- Joins a camera body to its bracket arm and leads the cable in.
- Datum: ball centre, z towards the camera.
- Arm: two sockets grip a 22 mm ball from both sides with about 530 N each. The nose is 13.3 mm in radius; a 14.2 mm slot allows 80° of tilt.
- Roll stop: a loose 4 mm ball sits in the arm on the tilt axis, 11 mm from the centre, and can shift 3.8 mm off that axis. Roll must end at 183° each way.
- Housing: rear face at z = 15.5, 4 mm thick; hole 14.4 mm with flats 12.4 mm apart; O-ring 14 x 1.5 in a recess 17.8 mm wide, 1.15 mm deep; nut M14 x 1, 7 mm high.
- Cable: 5 mm, inner plugs 7.5 mm across. Its sealing plug needs an 8 mm bore, 8 mm long, between an 8.5 mm head with a 2.5 x 0.7 mm key and a 12 mm clip.
- 1 N m in any direction; rain.
- 50,000 a year.

This piece is a joint, a fastener and a cable duct in one. It is die cast in A380, with a slide from each end for the bore, and powder coated. The shank and the collar's face are turned, the M14 x 1 thread is cut and the bore reamed to 8 mm, because those faces seal or clamp.

The neck is 12.6 mm thick, which leaves 0.8 mm each side in the slot. Under 1 N m it sees about 1,000 × 6.3/860 = 7 MPa. Its wall is about 1.7 mm, but only 1.0 mm over the keyway for the plug's key, a thin spot to watch in casting.

The ball's mouth flares to 16.6 mm so that the cable bends gently when tilted. A groove round the ball guides the stop ball, and a 2.5 mm rib closes it. The groove allows 163° and the shift in the arm's pocket adds 20°.

Two flats 12 mm apart key the shank. The 22 mm collar covers the O-ring's recess.

CAD program (CadQuery, mm):

```python
"""Ball stud."""

from math import radians, sqrt, tan
import cadquery as cq

SEAM = 25.5
ARM_L = 29.5
BALL_R = 11
BALL_CUT = 5.5
NECK_R = 6.3
NECK_FILLET = 1
COLLAR_T, SHANK_D, SHANK_L, SHANK_AF, SHANK_LAND = 2, 14, 12.5, 12, 1
THREAD_CHAMFER = 0.7
CABLE_BORE = 8
THROAT_D = 9.2
THROAT_AT = 7
FLARE_D = 16.6
PLUG_HEAD_D = 8.5
PLUG_SEAT = 8
PLUG_KEY_W, PLUG_KEY_H, PLUG_KEY_PLAY = 2.5, 0.7, 0.2  # key on the head, which keeps the cable's twist from seal and cores
STOP_BALL = 4
STOP_PLAY = 0.3
RIB_W = 2.5
REAR = 70.5
BALL = SEAM + ARM_L
SHANK = REAR - BALL


def slope(angle):
    return tan(radians(angle))


def outline(points):
    """A sketch through points (u, v), or (u, v, r) where the corner is rounded."""
    corners = [p[:2] for p in points]
    face = cq.Sketch().polygon(corners + corners[:1])
    for u, v, r in (p for p in points if len(p) > 2):
        face = face.reset().vertices(cq.selectors.NearestToPointSelector((u, v, 0))).fillet(r)
    return face.reset()


def turned(*points):
    """The solid of revolution about z of an outline of (radius, z)."""
    return cq.Workplane("XZ").placeSketch(outline(points)).revolve(360, (0, 0, 0), (0, 1, 0))


def stud_way():
    """The cable's way from the ball's mouth to the seat of the plug's head, with a keyway for the plug"""
    seat, roof = SHANK + SHANK_L - PLUG_SEAT, PLUG_HEAD_D / 2 + PLUG_KEY_H + PLUG_KEY_PLAY
    top = PLUG_KEY_W / 2 + PLUG_KEY_PLAY
    bottom = top + seat * slope(1)
    keyway = (
        cq.Workplane("XZ")
        .polyline([(-bottom, 0), (bottom, 0), (top, seat), (-top, seat)])
        .close()
        .extrude(-1.5 * roof)
        .intersect(cq.Workplane(obj=cq.Solid.makeCone(roof + seat * slope(1), roof, seat)))
    )
    way = turned((0, -BALL_CUT - 1), (BALL_R, -BALL_CUT - 1), (BALL_R, -BALL_CUT), (FLARE_D / 2, -BALL_CUT, 1.2), (THROAT_D / 2, THROAT_AT, 15),
                 (PLUG_HEAD_D / 2 + 0.1, seat - 0.3), (CABLE_BORE / 2 - 0.5, seat + 2), (0, seat + 2))
    return way.union(keyway)


def roll_groove():
    """The track of the roll stop's ball, closed by a rib opposite the pocket"""
    outer, inner = RIB_W / 2 - STOP_BALL * slope(3), RIB_W / 2 + STOP_BALL * slope(3)
    rib = (
        cq.Workplane("XY")
        .polyline([(-BALL_R - STOP_BALL, -outer), (-BALL_R + STOP_BALL, -inner),
                   (-BALL_R + STOP_BALL, inner), (-BALL_R - STOP_BALL, outer)])
        .close()
        .extrude(BALL_R / 2, both=True)
    )
    return (
        cq.Workplane("XZ")
        .moveTo(-BALL_R, 0)
        .circle(STOP_BALL / 2 + STOP_PLAY)
        .revolve(360, (0, 0, 0), (0, 1, 0))
        .cut(rib)
    )


def stud_blank():
    """Ball, neck, collar and shank; two flats key it in the housing"""
    collar, end, r = SHANK - COLLAR_T, SHANK + SHANK_L, SHANK_D / 2
    root = sqrt(BALL_R**2 - NECK_R**2)
    mouth = sqrt(BALL_R**2 - BALL_CUT**2)
    stud = (
        cq.Workplane("XZ")
        .moveTo(mouth, -BALL_CUT)
        .threePointArc((BALL_R, 0), (NECK_R, root))
        .lineTo(NECK_R, collar - 0.2)
        .lineTo(BALL_R, collar)
        .lineTo(BALL_R, SHANK)
        .lineTo(r, SHANK)
        .lineTo(r, end - THREAD_CHAMFER)
        .lineTo(r - THREAD_CHAMFER, end)
        .lineTo(0, end)
        .lineTo(0, -BALL_CUT)
        .close()
        .revolve(360, (0, 0, 0), (0, 1, 0))
    )
    # both ends of the neck and the shank's tip, which has the same radius
    stud = (
        stud.edges("%CIRCLE")
        .filter(lambda e: abs(e.radius() - NECK_R) < 0.01)
        .fillet(NECK_FILLET)
    )
    flats = (
        cq.Workplane("XY", origin=(0, 0, SHANK + SHANK_LAND))
        .pushPoints([(side * (SHANK_AF / 2 + 2), 0) for side in (-1, 1)])
        .rect(4, SHANK_D)
        .extrude(SHANK_L)
    )
    return stud.cut(flats).cut(stud_way()).cut(roll_groove())


def make_ball_stud():
    """z = 0 at the ball's centre"""
    return stud_blank().faces(">Z").workplane(origin=(0, 0, 0)).hole(CABLE_BORE)


result = make_ball_stud()
```
